- Turns a water valve's ball through 90° and must never be blown out.
- Heights are measured from the ball's centre.
- Ball: 44 mm across, with a 7 mm wide slot in its top, floor at 17.
- Body: a 14 mm bore up to 33.7, then 19 mm up to 38. An O-ring of 11 mm bore and 2 mm cord seals the stem at 28.
- A cover plate with a 14.5 mm hole lies from 38 to 42.8, with a 1 mm PTFE washer under it.
- The actuator's hub starts at 44.8 and is 20 high; its socket is 14 mm round with flats 11 apart, parallel to the ball's slot.
- Torque is 10 Nm if the actuator stalls; pressure is 10 bar.
- Building water; 400 a year.

Torque enters by two flats at the top and leaves by a tongue at the foot. I turn the stem from 316 and mill both. The shaft is 13.9 mm, 0.1 under the bore.

The tongue is 6.9 mm thick and as wide as the shaft, with the shaft's round at both ends. It is the weakest section: taken as a rectangle of the same area, 13.3 mm wide, it sees 10,000 / (0.244 × 13.3 × 6.9²) = 65 MPa in shear. The O-ring's groove leaves a 10.8 mm core at about 40 MPa. The tongue ends at 17.3, so it doesn't press on the slot's floor.

An 18 mm collar, 3 thick, sits at 33.7. It can't pass the plate's 14.5 mm hole, so the 154 N that 10 bar puts on the stem ends at washer and plate, even with the actuator off.

The upper flats are 10.9 mm apart and run from 44.8 to the top at 60, which gives the hub 15 mm of grip.

The part in CadQuery (millimetres):

```python
"""Stem. The collar lies under the thrust washer and the gland plate, so pressure can't push the stem out."""

import cadquery as cq

PLATE_T = 4.76
VALVE_TOP = 38
BALL_D = 44
BALL_SLOT = 7
BALL_SLOT_Z = 17
STEM_D, STEM_TOP, STEM_FLATS, STEM_RING_Z, COLLAR_D, COLLAR_T = 14, 60, 11, 28, 18, 3
COLLAR_SEAT = 4.3
PLAY = 0.1
STEM_RING = (11, 2, 2.5)
SQUEEZE = 0.2


def turned(*outline):
    """A round piece from its half section, (radius, z)."""
    return cq.Workplane("XZ").polyline(outline).close().revolve(360, (0, 0, 0), (0, 1, 0))


def groove(seal, bore, z):
    """The half section of an O-ring's groove in a shaft that runs in this bore."""
    _, cord, width = seal
    root, top = bore / 2 - cord * (1 - SQUEEZE), (bore - PLAY) / 2
    return [(top, z - width / 2), (root, z - width / 2), (root, z + width / 2), (top, z + width / 2)]


STEM_FOOT, TONGUE_TOP, FLATS_FOOT = BALL_SLOT_Z + 0.3, BALL_D / 2 + 0.5, VALVE_TOP + PLATE_T + 2

r, collar = (STEM_D - PLAY) / 2, VALVE_TOP - COLLAR_SEAT
stem = turned((0, STEM_FOOT), (r, STEM_FOOT), *groove(STEM_RING, STEM_D, STEM_RING_Z), (r, collar), (COLLAR_D / 2, collar),
              (COLLAR_D / 2, collar + COLLAR_T), (r, collar + COLLAR_T), (r, STEM_TOP), (0, STEM_TOP))
for low, high, across in ((STEM_FOOT, TONGUE_TOP, BALL_SLOT), (FLATS_FOOT, STEM_TOP, STEM_FLATS)):
    stem = stem.cut(
        cq.Workplane("XY", origin=(0, 0, low))
        .rarray(1, across - PLAY + STEM_D, 1, 2)
        .rect(STEM_D, STEM_D)
        .extrude(high - low)
    )

result = stem
```
